Requirements for the pin that joins a hydraulic cylinder to a scrap grab's tine, 600 a year:

- It passes through two bosses and the cylinder's eye between them. From the middle plane, each boss's Ø40 bore runs from 26 to 58 mm; the eye's hardened bush is Ø40 and 50 long.
- Each boss ends in a recess Ø62 and 10 deep, with a flat side 25.5 mm from the axis.
- The pin must stay still in the bosses while the eye turns on it by some 55°, with about 0.2 mm of play.
- Load at the eye: 110 kN at each closing, 71 kN the other way, 137 kN when the tine is prised open.
- Grease reaches the joint through the eye. Grit and rain get at it too.
- It must come out in the yard with hand tools, from one side.

Bending governs. With 137 kN spread over the bush and carried at the middle of each boss, the moment is 68.5 × 29.5 = 2.0 kNm, or about 330 MPa in a Ø39.8 shank. Quenched and tempered 42CrMo4 bears that. The pin is turned from bar, then induction hardened and ground where the eye turns on it.

Ø39.8 gives the 0.2 mm of play, and the 116 mm shank spans both bosses from recess to recess.

The head is Ø60 × 10 and lies flush in its recess. A flat 25 mm from the axis faces the recess's own flat with half a millimetre between them, so the pin cannot turn with the eye.

The far end is tapped M16, 31 deep, for a screw and washer that hold the pin in. The hole runs a few millimetres past the shear plane on that side; 137 kN gives 63 MPa on what is left there.

The model, in CadQuery:

```python
"""Rod pin; z = 0 is under the head, 58 mm from the brief's middle plane, and z runs toward the tapped end."""

from math import radians, tan
import cadquery as cq

M16 = (16, 2)
TAP_DRILL = {M16: 14}
PIN_PLAY = 0.2
PIN_D = 40
BOSS_OUT = 68
BOSS_RECESS = 10
ROD_HEAD_D = 60
ROD_HEAD_L = 10
ROD_FLAT = 25
ROD_GRIP = 2 * (BOSS_OUT - BOSS_RECESS)
EDGE = 1.0


def tapped(thread, length):
    """What the drill (118 degrees) and tap take away, from z = 0 down."""
    r, depth = TAP_DRILL[thread] / 2, length + 2.5 * thread[1]
    point = r / tan(radians(59))
    return (
        cq.Workplane("XZ")
        .polyline([
            (0, 2),
            (thread[0] / 2, 2),
            (thread[0] / 2, -length),
            (r, -length),
            (r, -depth),
            (0, -depth - point),
        ])
        .close()
        .revolve(360, (0, 0, 0), (0, 1, 0))
    )


head = (
    cq.Workplane("XY", origin=(0, 0, -ROD_HEAD_L))
    .circle(ROD_HEAD_D / 2)
    .extrude(ROD_HEAD_L)
    .faces("<Z or >Z")
    .edges()
    .chamfer(EDGE)
)
flat = cq.Workplane("XY").box(
    ROD_HEAD_D, ROD_HEAD_L, ROD_HEAD_L, centered=(True, False, False)
).translate((0, -ROD_FLAT - ROD_HEAD_L, -ROD_HEAD_L))
shank = (
    cq.Workplane("XY")
    .circle((PIN_D - PIN_PLAY) / 2)
    .extrude(ROD_GRIP)
    .faces(">Z")
    .edges()
    .chamfer(EDGE)
)

result = head.cut(flat).union(shank).cut(tapped(M16, 31).translate((0, 0, ROD_GRIP)))
```
